This beam holds up the return run of a robot's rubber track and guides the rod that tensions it. One design must serve left and right; 80 a year are needed. Coordinates are x aft and z up, in the track's middle plane.

- Two roller axles at (−196, 170) and (261, 170), each in two 6001 bearings (12 × 28 × 8) with inner faces 8 mm apart.
- Two hull posts at (−135, 170) and (185, 170), each with a 16.5 mm spigot 6 mm long and an M10 cap screw from the other side.
- A 15.96 mm sliding rod on a line from (−428, 54), rising 14° aft. Its spring bears 160 mm along that line with up to 740 N. A pressed 6 mm cross pin at 188 mm runs in the rod's slot.
- An M5 damper screw at (−52, 150), and M5 screws for a guard at (−23, 170) and (37, 170).
- Rollers' inner faces stand 14 mm either side; track lugs pass above z = 200.
- Grit and water.

The spring's line passes 42 mm below the front post, so 740 N bends the beam with 31 N m. I rout it from 6061 plate, 24 mm thick to suit the bearing pairs, and ream the rod's guide in a jig.

Between the bosses it is an I-section 37 mm high with 4 mm flanges and a 4 mm web. The stress there is about 31,000 × 18.5 / 60,000 = 10 MPa, so more metal would only add weight. The top at z = 190 leaves 10 mm to the track lugs.

The guide is a lug at the front end with a 16 mm bore, 50 mm long, which keeps the rod from cocking.

Both faces have the same 7 mm deep counterbores at the posts. One takes the spigot, the other the screw's head, whichever face lies outward. That is how one piece fits both sides.

CAD program (FreeCAD, mm):

```python
"""Roller beam, drawn flat: heights, the rollers' z among them, lie along the Y axis, and the Z axis runs across the track from its middle plane."""

import math
import FreeCAD as App
import Part
from FreeCAD import Vector

CLEAR = {2.5: 2.9, 3: 3.4, 4: 4.5, 5: 5.5, 6: 6.6, 8: 9, 10: 11}
CAP_HEAD = {2.5: 4.5, 3: 5.5, 4: 7, 5: 8.5, 6: 10, 8: 13, 10: 16}
LEAD_IN = 0.5
DOWEL_GRIP = 0.03  # a pressed dowel's hole is reamed that much under size
BEARINGS = {"7000": (10, 26, 8), "6001": (12, 28, 8), "6005": (25, 47, 12), "6803": (17, 26, 5), "6806": (30, 42, 7)}
SEATS = {number: (bore + 0.01, outside - 0.012, wide) for number, (bore, outside, wide) in BEARINGS.items()}  # shafts m5, housings M7
BELT = 6
CLEAT = 10
WHEEL_R = 38
CARRIER = 24
WHEEL_Z = CLEAT + BELT + WHEEL_R
IDLER, ROLLERS = (-428, WHEEL_Z), [(-196, 170), (261, 170)]
POSTS = [(-135, 170), (185, 170)]
TENSION_ANGLE = 14
GUIDE_FROM = 160
GUIDE_TO = 210
GUIDE_PIN = 188
POST_RECESS = 7
ROD_D = 16
DAMPER_TOP = (-52, 150)
SIDE_PLATE, SIDE_PLATE_SCREWS = (7, 160), [(-30, 10), (30, 10)]
Z = Vector(0, 0, 1)


def polar(r, angle, centre=(0, 0)):
    return centre[0] + r * math.cos(math.radians(angle)), centre[1] + r * math.sin(math.radians(angle))


def moved(points, x, y=0, angle=0):
    """Points turned about the origin, then shifted."""
    return [(*polar(p[1], angle + 90, polar(p[0], angle, (x, y))), *p[2:]) for p in points]


def on_z(z, points):
    return [Vector(a, b, z) for a, b in points]


def outline(points):
    """A polygon with rounded corners; the third number is the corner's radius."""
    corners = []
    for before, here, after in zip([points[-1], *points], points, [*points[1:], points[0]]):
        p, r = Vector(here[0], here[1], 0), here[2]
        a = (Vector(before[0], before[1], 0) - p).normalize()
        b = (Vector(after[0], after[1], 0) - p).normalize()
        half = a.getAngle(b) / 2
        back = r / math.tan(half)
        corners.append((p + a * back, p + (a + b).normalize() * (r / math.sin(half) - r), p + b * back))
    edges = []
    for corner, following in zip(corners, [*corners[1:], corners[0]]):
        edges.append(Part.Arc(*corner).toShape())
        edges.append(Part.LineSegment(corner[-1], following[0]).toShape())
    return Part.Face(Part.Wire(edges))


def oblong(x0, x1, y0, y1, radius):
    return outline([(x0, y0, radius), (x1, y0, radius), (x1, y1, radius), (x0, y1, radius)])


def pad(face, start, end):
    """Extrudes a face between two levels."""
    return face.translated(Z * min(start, end)).extrude(Z * abs(end - start))


def cut_all(shape, tools):
    for tool in tools:
        shape = shape.cut(tool)
    return shape


def drill(shape, mouths, way, d, depth):
    return cut_all(shape, [Part.makeCylinder(d / 2, depth, mouth, way) for mouth in mouths])


def seat(shape, mouths, way, d, depth):
    """A bore with a lead-in."""
    shape = cut_all(shape, [Part.makeCone(d / 2 + LEAD_IN, d / 2, LEAD_IN, mouth, way) for mouth in mouths])
    return drill(shape, [mouth + way * LEAD_IN for mouth in mouths], way, d, depth - LEAD_IN)


def axle_seats(shape, centres):
    """Two bearing seats with a shoulder between them."""
    _, outside, wide = SEATS["6001"]
    shape = drill(shape, on_z(CARRIER / 2, centres), -Z, outside - 4, CARRIER)
    for s in (1, -1):
        shape = seat(shape, on_z(s * CARRIER / 2, centres), Z * -s, outside, wide)
    return shape


(front, z), (rear, _) = ROLLERS
guide = moved([(GUIDE_FROM, 17, 3), (GUIDE_FROM, -16, 3), (GUIDE_TO, -16, 3), (GUIDE_TO, 22, 12)], *IDLER, TENSION_ANGLE)
lug = DAMPER_TOP[0]
beam = pad(outline([(rear + 20, z + 20, 19), (front - 10, z + 20, 19), *guide, (front + 18, z - 17, 20), (lug - 22, z - 17, 9), (lug, z - 34, 9), (lug + 22, z - 17, 9), (rear - 40, z - 17, 20), (rear - 20, z - 20, 20), (rear + 20, z - 20, 19)]), -CARRIER / 2, CARRIER / 2)
beam = axle_seats(beam, ROLLERS)
for start, end in ((-174, -150), (-120, -32), (-14, 28), (46, 170), (200, 239)):  # an I-section between the bosses
    for s in (1, -1):
        beam = beam.cut(pad(oblong(start, end, z - 13, z + 16, 6.5), s * 2, s * CARRIER / 2))
beam = drill(beam, on_z(CARRIER / 2, POSTS), -Z, CLEAR[10], CARRIER)
for s in (1, -1):  # either face may lie outward
    beam = drill(beam, on_z(s * CARRIER / 2, POSTS), Z * -s, CAP_HEAD[10] + 0.75, POST_RECESS)
beam = drill(beam, on_z(CARRIER / 2, [DAMPER_TOP]), -Z, 5, CARRIER)
beam = drill(beam, on_z(CARRIER / 2, moved(SIDE_PLATE_SCREWS, *SIDE_PLATE)), -Z, CLEAR[5], CARRIER)
beam = drill(beam, on_z(0, [polar(GUIDE_FROM, TENSION_ANGLE, IDLER)]), Vector(*polar(1, TENSION_ANGLE), 0), ROD_D, GUIDE_TO - GUIDE_FROM)
beam = drill(beam, on_z(CARRIER / 2, [polar(GUIDE_PIN, TENSION_ANGLE, IDLER)]), -Z, 6 - DOWEL_GRIP, CARRIER)

result = beam.removeSplitter()
Part.show(result)
```
